- Upper shell of a server power module, and the way in for its cooling air: 4.7 l/s through the rear.
- Datum, mm: x from the left side, y back from the face, z up from the underside. Outside: x 0 to 98, top z 40, rear y 270.
- Base: side walls 1 thick up to z 15, from y 29.7. M3 screws pass through them at z 10.3: right y 37, 110, 180, 260; left y 74, 110, 180, 260. Its rear ears reach z 7.7; a card edge leaves below z 6.6.
- Front bracket: top ends at y 31.0. M3 threads below the top at (14, 35.5) and (84, 35.5), and inside the left side at y 60, z 26.5. Its tail lies at x 0.8 to 1.6, back to y 66.
- Top liner: polycarbonate film 0.4 thick, stuck under the top from x 4.2 to 93.8 and y 49 to 263. Bare mains parts lie below it.
- A bay lug 6 wide must not enter any rear opening.
- Heads flush outside; 30,000 needed yearly.

Air, screws and a flush skin decide this shape. It is DC01 steel, 0.8 thick, from a progressive die and nickel-plated after forming.

The sides step inward at z 15 and run down as lips inside the base's walls, so the outside stays flat. Sheet of 0.8 is too thin for a thread, so each side screw gets a drawn collar with 1.8 of thread. The left lip starts behind the bracket's tail, at y 66.5.

The rear wall has 13 columns of slots, 4.5 wide at 6.5 pitch: narrower than the lug. In two rows they open about 1,580 mm², so the air enters at 3 m/s. The upper row runs 6 round the bend.

The wall's lower edge is folded in by 3.5 to stiffen it. Tabs bent from the wall's ends lie inside the base and take the last side screws. The right side also has four vents and two round holes, and the top has one slot. That slot lies over bare mains parts and only the top liner shuts it, so the cover must never be fitted without its liner.

The part in CadQuery (millimetres):

```python
"""Cover."""

import math
import cadquery as cq

WIDTH, LENGTH, HEIGHT = 98, 270, 40
SHEET, BEND_R = 0.8, 0.4  # cover and bracket
BASE_SHEET = 1
BASE_H = 15
JOGGLE = 35  # slope of the step that takes a lip inside its neighbour
RELIEF = 1
SEAM_Y, SIDE_Y = 31.2, 29.7  # where top and floor begin behind the bracket, and where the sides do
SKIRT_LIP_Z = 6  # lower edge of the cover's lips
LIP_SCREWS = [(14, 35.5), (WIDTH - 14, 35.5)]  # on top; the same two underneath
SIDE_SCREW_Z = 10.3
RIGHT_SCREWS = (37, 110, 180, 260)
LEFT_SCREWS = (74, *RIGHT_SCREWS[1:])
M3 = 3
M3_HEAD = 5.2
SEAT_DEPTH, COLLAR_H = 0.5, 1  # coined countersinks; drawn collars with 1.8 of thread
VENT_Y, VENT_PITCH, VENTS, VENT_W, VENT_Z = 157.5, 5, 4, 2.5, (18.5, 36)
SIDE_HOLES = [(211, 34, 4), (253, 33, 5)]  # y, z, diameter
TOP_SLOT, TOP_SLOT_L = (37.5, 130), 25
REAR_SLOTS, REAR_PITCH, REAR_SLOT_W, REAR_WRAP = 13, 6.5, 4.5, 6
REAR_Z, REAR_SILL, REAR_BAR_Z, REAR_BAR = 8, 3, 24, 2  # the rear wall's lower edge, the sill above it and its cross bar
REAR_FOLD, REAR_FOLD_X = 3.5, 6  # the lower edge is folded in
REAR_TAB_Y, REAR_TAB_TOP = 256, 36  # the rear wall's side tabs take the last side screws
LEAF_Z = (18, 35)
TAIL_END = 66
TAIL_SCREW = (60, sum(LEAF_Z) / 2)
RUN = 1 / math.tan(math.radians(JOGGLE))  # a joggle's length for each mm of its step


def block(x, y, z):
    """A box between two values on each axis."""
    return cq.Workplane("XY", origin=(x[0], y[0], z[0])).box(x[1] - x[0], y[1] - y[0], z[1] - z[0], centered=False)


def section(workplane, middle_line, thickness, radius):
    """The section of a bent sheet: straights joined by arcs."""
    points = [cq.Vector(*point) for point in middle_line]
    ways = [(b - a).normalized() for a, b in zip(points, points[1:])]
    skins = []
    for side in (thickness / 2, -thickness / 2):
        aside = [cq.Vector(-way.y, way.x) * side for way in ways]
        skin = [points[0] + aside[0]]
        for k, corner in enumerate(points[1:-1]):
            back = (radius + thickness / 2) * math.tan(ways[k].getAngle(ways[k + 1]) / 2)
            skin += [corner + aside[k] - ways[k] * back, corner + aside[k + 1] + ways[k + 1] * back]
        skin.append(points[-1] + aside[-1])
        skins.append([(point.x, point.y) for point in skin])

    there, back_again = skins[0], skins[1][::-1]
    outline = workplane.moveTo(*there[0])
    for skin in (there, back_again):
        if skin is back_again:
            outline = outline.lineTo(*skin[0])
        for enter, leave in zip(skin[1:-1:2], skin[2:-1:2]):
            outline = outline.lineTo(*enter).tangentArcPoint(leave, relative=False)
        outline = outline.lineTo(*skin[-1])
    return outline.close()


mid, corner, step = SHEET / 2, SHEET + BEND_R, BASE_H + BASE_SHEET * RUN
left = [(mid + BASE_SHEET, SKIRT_LIP_Z), (mid + BASE_SHEET, BASE_H + 0.1), (mid, step + 0.1), (mid, HEIGHT - mid)]
rear = [(SEAM_Y, HEIGHT - mid), (LENGTH - mid, HEIGHT - mid), (LENGTH - mid, REAR_Z + mid), (LENGTH - REAR_FOLD, REAR_Z + mid)]
bend = [(mid + BASE_SHEET, LENGTH - REAR_FOLD), (mid + BASE_SHEET, LENGTH - mid), (REAR_FOLD_X - RELIEF, LENGTH - mid)]

line = left + [(WIDTH - x, z) for x, z in reversed(left)]
cover = section(cq.Workplane("XZ", origin=(0, SIDE_Y, 0)), line, SHEET, BEND_R).extrude(-(LENGTH - corner - 0.5 - SIDE_Y))
cover = cover.union(section(cq.Workplane("YZ", origin=(2.5, 0, 0)), rear, SHEET, BEND_R).extrude(WIDTH - 5))
cover = cover.cut(block((0, WIDTH), (0, SEAM_Y), (HEIGHT - corner - 0.5, HEIGHT)))
cover = cover.cut(block((0, 2), (0, TAIL_END + 0.5), (0, step + 0.5)))  # the lips end short of the bracket's tail and of the rear tabs
cover = cover.cut(block((0, WIDTH), (REAR_TAB_Y - 0.5, LENGTH - REAR_FOLD), (0, step + 0.5)))
for x, line in ((0, bend), (WIDTH - REAR_FOLD_X, [(WIDTH - x, y) for x, y in bend])):
    cover = (
        cover.cut(block((x, x + REAR_FOLD_X), (LENGTH - REAR_FOLD, LENGTH - corner), (0, step + 0.5)))
        .cut(block((x, x + REAR_FOLD_X), (LENGTH - corner, LENGTH), (0, REAR_Z + corner + 0.5)))
        .union(section(cq.Workplane("XY", origin=(0, 0, SKIRT_LIP_Z)), line, SHEET, BEND_R).extrude(REAR_TAB_TOP - SKIRT_LIP_Z))
        .union(block((line[0][0] - mid, line[0][0] + mid), (REAR_TAB_Y, LENGTH - REAR_FOLD), (SKIRT_LIP_Z, step + 0.5)))
    )

# side screws
for x, screws, inward in ((WIDTH - BASE_SHEET, RIGHT_SCREWS, -1), (BASE_SHEET, LEFT_SCREWS, 1)):
    places = cq.Workplane("YZ", origin=(x, 0, 0)).pushPoints([(y, SIDE_SCREW_Z) for y in screws])
    collars = places.circle((M3 + SHEET) / 2).extrude(inward * (SHEET + COLLAR_H))
    places = cq.Workplane("YZ", origin=(x, 0, 0)).pushPoints([(y, SIDE_SCREW_Z) for y in screws])
    threads = places.circle(M3 / 2).extrude(inward * (SHEET + COLLAR_H))
    cover = cover.union(collars).cut(threads)

# countersinks on top and for the bracket's tail
cover = (
    cover.copyWorkplane(cq.Workplane("XY", origin=(0, 0, HEIGHT)))
    .pushPoints(LIP_SCREWS)
    .cskHole(M3_HEAD - 2 * SEAT_DEPTH, M3_HEAD, 90, depth=BASE_SHEET)
)
cover = (
    cover.copyWorkplane(cq.Workplane("ZY"))
    .pushPoints([TAIL_SCREW[::-1]])
    .cskHole(M3_HEAD - 2 * SEAT_DEPTH, M3_HEAD, 90, depth=BASE_SHEET)
)

vents = (
    cq.Workplane("YZ", origin=(WIDTH, VENT_Y, sum(VENT_Z) / 2))
    .rarray(VENT_PITCH, 1, VENTS, 1)
    .slot2D(VENT_Z[1] - VENT_Z[0], VENT_W, 90)
    .extrude(-SHEET)
)
cover = cover.cut(vents)
for y, z, d in SIDE_HOLES:
    cover = cover.cut(cq.Workplane("YZ", origin=(WIDTH, y, z)).circle(d / 2).extrude(-SHEET))
cover = cover.cut(cq.Workplane("XY", origin=(*TOP_SLOT, HEIGHT)).slot2D(TOP_SLOT_L, VENT_W).extrude(-SHEET))

# the grille's upper row runs round the bend
for low, high in ((REAR_Z + REAR_SILL, REAR_BAR_Z - REAR_BAR / 2), (REAR_BAR_Z + REAR_BAR / 2, HEIGHT)):
    slots = (
        cq.Workplane("XY", origin=(WIDTH / 2, LENGTH - REAR_WRAP / 2, low))
        .rarray(REAR_PITCH, 1, REAR_SLOTS, 1)
        .rect(REAR_SLOT_W, REAR_WRAP)
        .extrude(high - low)
    )
    cover = cover.cut(slots)

result = cover
```
